- Covers the board, cables and gear drive on the left thigh of a powered leg, against knocks and fingers.
- Datum: knee axis; x up the thigh, z outward from the middle of the knee's fork, which lies 26 mm inside the link's outer face.
- Link: 54 mm wide, with M3 threads in its rear side at x 150 and 290, z 16. Toward the knee it widens from x 126, to 74 mm at x 100.
- Drive: axis at z 57. A 52 mm barrel runs from x 100, with 56 mm square flanges, then a 52 mm motor from x 206 to 304, which must shed heat.
- Cables enter on the front side, up to 37 mm from the middle.
- A separate knee cover ends near x 127.
- The hip turns at x 380; stay 65 mm from that axis.
- No load but bumps.
- Ten a year.

With ten a year and a double-curved shape, the cover is printed in PA12 powder and painted. The wall is 2.5 mm.

It is 86 mm wide, so about 40 mm is free on each side of the middle and the cables pass inside it. The front and rear walls run from x 104 to 322. A band across the outside, from about x 131 to 175, joins them over the gearbox's barrel. Beyond the band the shell is open, so the motor stands in free air. The band's edge leaves about 4 mm to the knee cover.

Four bosses reach in to the link and set the width. Only the two at the rear have screws, where they are out of sight; 3 mm of nylon lies under each head, in a 7 mm recess. The shell is open toward the link and goes on from outside.

The model, in CadQuery:

```python
"""Left thigh cover. One shell round the front, outside and back of the thigh, open over the motor."""

import math
import cadquery as cq

CLEAR = {3: 3.4, 4: 4.5, 5: 5.5, 6: 6.6, 8: 9}
COVER_GRIP = 3  # a cover's thickness under a screw head
LINK_HALF = 27
HEAD_HALF = 37
LINK_OUT = 26
THIGH_COVER_SCREWS = (150, 290)
COVER_SCREW_Z = 16
WALL = 2.5
THIGH_ROWS = [(95, -43, 43, -30, 98, (4, 6), 45), (135, -43, 43, -30, 98, (4, 6), 45), (180, -43, 43, -30, 96, (4, 6), 45),
              (260, -43, 43, -32, 94, (4, 6), 45), (330, -40, 40, -34, 92, (4, 6), 45)]
THIGH_FACE = [(104, -15, 2), (166, -15, 6), (180, -9, 6), (252, -9, 6), (266, -21, 6), (322, -21, 5), (322, 50, 5), (175, 54, 24),
              (175, 110, 0), (131, 110, 0), (129, 55, 20), (104, 12, 10)]


def outline(corners):
    """A polygon in (x, z) through (x, z, corner radius)."""
    points = [cq.Vector(x, z) for x, z, _ in corners]
    profile = cq.Workplane("XZ")
    for k, (p, (_, _, r)) in enumerate(zip(points, corners)):
        a, b = (points[k - 1] - p).normalized(), (points[(k + 1) % len(points)] - p).normalized()
        half = a.getAngle(b) / 2
        start = p + a * (r / math.tan(half)) if r else p
        profile = profile.lineTo(start.x, start.y) if k else profile.moveTo(start.x, start.y)
        if r:
            middle = p + (a + b).normalized() * (r / math.sin(half) - r)
            end = p + b * (r / math.tan(half))
            profile = profile.threePointArc((middle.x, middle.y), (end.x, end.y))
    return profile.close()


def section(x, y0, y1, z0, z1, n, mid):
    """The outline across X at x, widest at height mid. n: 2 an ellipse, 6 nearly square, above and below."""
    y, half, edges = (y0 + y1) / 2, (y1 - y0) / 2, []
    for high, power in zip((z1 - mid, z0 - mid), n):
        turns = [k * math.pi / 400 for k in range(401)]
        rise = [abs(math.sin(t)) ** (2 / power) if 0 < k < 400 else 0 for k, t in enumerate(turns)]
        fine = [cq.Vector(x, y + half * math.copysign(abs(math.cos(t)) ** (2 / power), math.cos(t)), mid + high * r)
                for t, r in zip(turns, rise)]
        run = [0]
        for a, b in zip(fine, fine[1:]):
            run.append(run[-1] + (b - a).Length)
        between = []
        for k in range(1, 12):
            s = run[-1] * k / 12
            i = max(j for j, length in enumerate(run) if length <= s)
            between.append(fine[i] + (fine[i + 1] - fine[i]) * ((s - run[i]) / (run[i + 1] - run[i])))
        ways = [cq.Vector(0, 0, way * high).normalized() * (run[-1] / 12) for way in (1, -1)]
        edges.append(cq.Edge.makeSpline([fine[0], *between, fine[-1]], tangents=ways, parameters=list(range(13)), scale=False))
    return cq.Wire.assembleEdges(edges)


def even(rows):
    """Rows at even steps, on curves that pass through the given ones without overshooting."""
    flat = [(*r[:5], *r[5], r[6]) for r in rows]
    steps = [math.hypot(b[0] - a[0], max(abs(v - u) for u, v in zip(a[1:5], b[1:5]))) for a, b in zip(flat, flat[1:])]
    rates = [[(v - u) / h for u, v in zip(a, b)] for a, b, h in zip(flat, flat[1:], steps)]
    slopes = [rates[0], *([2 * p * q / (p + q) if p * q > 0 else 0 for p, q in zip(a, b)] for a, b in zip(rates, rates[1:])), rates[-1]]
    out, count = [], min(max(round(sum(steps) / 15), 20), 40)
    for i in range(count):
        s, k = i * sum(steps) / (count - 1), 0
        while k < len(steps) - 1 and s > steps[k]:
            s, k = s - steps[k], k + 1
        t, h = s / steps[k], steps[k]
        r = [(1 + 2 * t) * (1 - t) ** 2 * a + t * (1 - t) ** 2 * h * p + t * t * (3 - 2 * t) * b + t * t * (t - 1) * h * q
             for a, b, p, q in zip(flat[k], flat[k + 1], slopes[k], slopes[k + 1])]
        out.append((*r[:5], (r[5], r[6]), r[7]))
    return out


def body(rows, wall=0.0):
    """A smooth solid along X through rows; with wall, the room inside it, open at both ends."""
    rows = [(x, y0 + wall, y1 - wall, z0 + wall, z1 - wall, n, mid) for x, y0, y1, z0, z1, n, mid in rows]
    if wall:
        rows[0] = (rows[0][0] - 1, *rows[0][1:])
        rows[-1] = (rows[-1][0] + 1, *rows[-1][1:])
    return cq.Workplane(obj=cq.Solid.makeLoft([section(*r) for r in even(rows)]))


cover = body(THIGH_ROWS).cut(body(THIGH_ROWS, WALL))
cover = cover.intersect(outline(THIGH_FACE).extrude(60, both=True))
cover = cover.cut(
    cq.Workplane("XY", origin=(103, 0, -40)).box(26, 2 * (HEAD_HALF + 1), LINK_OUT + 40, centered=(True, True, False))
)

for x, reach in zip(THIGH_COVER_SCREWS, (14.5, 13.5)):
    for way in (1, -1):
        boss = cq.Workplane("XZ", origin=(x, way * LINK_HALF, COVER_SCREW_Z)).circle(11 / 2).extrude(-way * reach)
        cover = cover.union(boss)

# screwed on from behind
rear = [(x, COVER_SCREW_Z) for x in THIGH_COVER_SCREWS]
cover = cover.cut(cq.Workplane("XZ", origin=(0, -LINK_HALF - COVER_GRIP, 0)).pushPoints(rear).circle(7 / 2).extrude(20))
cover = cover.cut(cq.Workplane("XZ", origin=(0, -LINK_HALF, 0)).pushPoints(rear).circle(CLEAR[3] / 2).extrude(COVER_GRIP))

result = cover
```
